A hand crank turns a dividing head's spindle through a worm, 40 turns to one. Design the wheel on the spindle. Lengths are from the worm's axis, positive toward the nose.

- Worm: nitrided steel, single start, module 1.25, 20 mm pitch diameter, 22 mm outside. Its axis crosses 35 mm from the spindle's.
- For quick indexing the worm drops 3.4 mm and must then clear the wheel.
- Spindle seat: 31.98 mm diameter, from −5.5 to 20.5 mm. A 5 × 5 × 16 mm key, centred at 5 mm, stands 2 mm out of it.
- A nut behind clamps the wheel against a bearing's inner ring at 20 mm. That ring's end face is 42 mm across.
- The teeth hold 20 N m during a cut: 20/0.025 = 800 N.
- Oiled by hand. Backlash is set by moving the worm.
- Our gear hobber can feed only along a gear, not straight into it.
- 2,000 a year.

The teeth must hold 800 N and keep their accuracy. A plain helical wheel would suit the hobber, but it touches a worm only at a point. I hollow the rim around the worm, so that they touch along a line. Feeding along the wheel would cut that hollow away, so the blank is turned and the 40 teeth are milled on five axes. This makes the wheel dear.

Aluminium bronze runs well against nitrided steel and is strong enough for the small teeth.

The rim is 54 mm across. With the worm dropped, its crest is 35 + 3.4 − 11 = 27.4 mm from the spindle's axis, 0.4 mm clear of the rim. The toothed part is 12 mm wide and ends at −6 mm, 0.5 mm beyond the seat, so the nut presses on bronze.

A 42 mm hub reaches forward to the bearing and passes the clamping force to its inner ring. It starts 6 mm ahead of the worm's axis and runs √(14² + 6²) − 11 = 4.2 mm clear of the worm. The keyway is 0.3 mm higher than the key, so the bore alone centres the wheel.

CAD program (CadQuery, mm):

```python
"""Worm wheel."""

from math import atan, cos, degrees, hypot, pi, radians, sin, sqrt, tan
import cadquery as cq


def polar(radius, angle):
    return radius * cos(radians(angle)), radius * sin(radians(angle))


BEARING_AT = 20
WHEEL_BORE = 32
WHEEL_W = 12
WHEEL_HUB_D = 42
KEY_W = 5
KEY_HIGH = 2.3
MODULE = 1.25
WHEEL_TEETH = 40
WORM_D = 20
BACKLASH = 0.12
WORM_LEAD, CENTRES = pi * MODULE, (MODULE * WHEEL_TEETH + WORM_D) / 2
WORM_OD = WORM_D + 1.6 * MODULE
LEAD_ANGLE = degrees(atan(MODULE / WORM_D))
WHEEL_R, WHEEL_OD, THROAT_R, HOB_R, HOB_TIP_R = CENTRES - WORM_D / 2, 54, WORM_D / 2 - MODULE, WORM_OD / 2 + 0.15, WORM_OD / 2 + 0.45


def wheel_blank():
    bore, rim, hub = WHEEL_BORE / 2, WHEEL_OD / 2, WHEEL_HUB_D / 2
    throat = sqrt(THROAT_R ** 2 - (CENTRES - rim) ** 2)
    return (
        cq.Workplane("XZ")
        .moveTo(bore, -WHEEL_W / 2)
        .lineTo(rim, -WHEEL_W / 2)
        .lineTo(rim, -throat)
        .threePointArc((CENTRES - THROAT_R, 0), (rim, throat))
        .lineTo(rim, WHEEL_W / 2)
        .lineTo(hub, WHEEL_W / 2)
        .lineTo(hub, BEARING_AT)
        .lineTo(bore + 0.5, BEARING_AT)
        .lineTo(bore, BEARING_AT - 0.5)
        .close()
        .revolve(360, (0, 0, 0), (0, 1, 0))
    )


def wheel_gap(z):
    """The gap that the worm's thread rolls out of the wheel, z from its middle plane, so that they touch along a line across the face."""
    def point(height, side):
        x, slope = WORM_D / 2 - height, side * tan(radians(20))
        radius = hypot(x, z)
        flank_at = side * (WORM_LEAD / 4 + BACKLASH / 2) - slope * (radius - WORM_D / 2) + MODULE / 2 * atan(z / x)
        contact_at = -height / (slope * x / radius + MODULE / 2 * z / radius ** 2)
        turn = (flank_at - contact_at) / WHEEL_R
        return (
            (WHEEL_R + height) * cos(turn) - contact_at * sin(turn),
            (WHEEL_R + height) * sin(turn) + contact_at * cos(turn),
        )

    low, high = WORM_D / 2 - sqrt(HOB_R ** 2 - z ** 2), 1.4 * MODULE
    left, right = ([point(low + (high - low) * k / 4, side) for k in range(5)] for side in (-1, 1))
    root = polar(CENTRES - sqrt(HOB_TIP_R ** 2 - z ** 2), z / WHEEL_R * LEAD_ANGLE)
    return (
        cq.Workplane("XY", origin=(0, 0, z))
        .spline(left)
        .lineTo(*right[-1])
        .spline(right[-2::-1], includeCurrent=True)
        .threePointArc(root, left[0])
        .wire()
        .val()
    )


gap = cq.Solid.makeLoft([wheel_gap(k * (WHEEL_W + 0.4) / 6) for k in range(-3, 4)])
gaps = (
    cq.Workplane("XY")
    .polarArray(0, 180 / WHEEL_TEETH, 360, WHEEL_TEETH)
    .eachpoint(lambda loc: gap.moved(loc))
)
keyway = cq.Workplane("XY").box(WHEEL_BORE / 2 + KEY_HIGH, KEY_W, 2 * BEARING_AT, centered=(False, True, True))

result = wheel_blank().cut(keyway).cut(gaps)
```
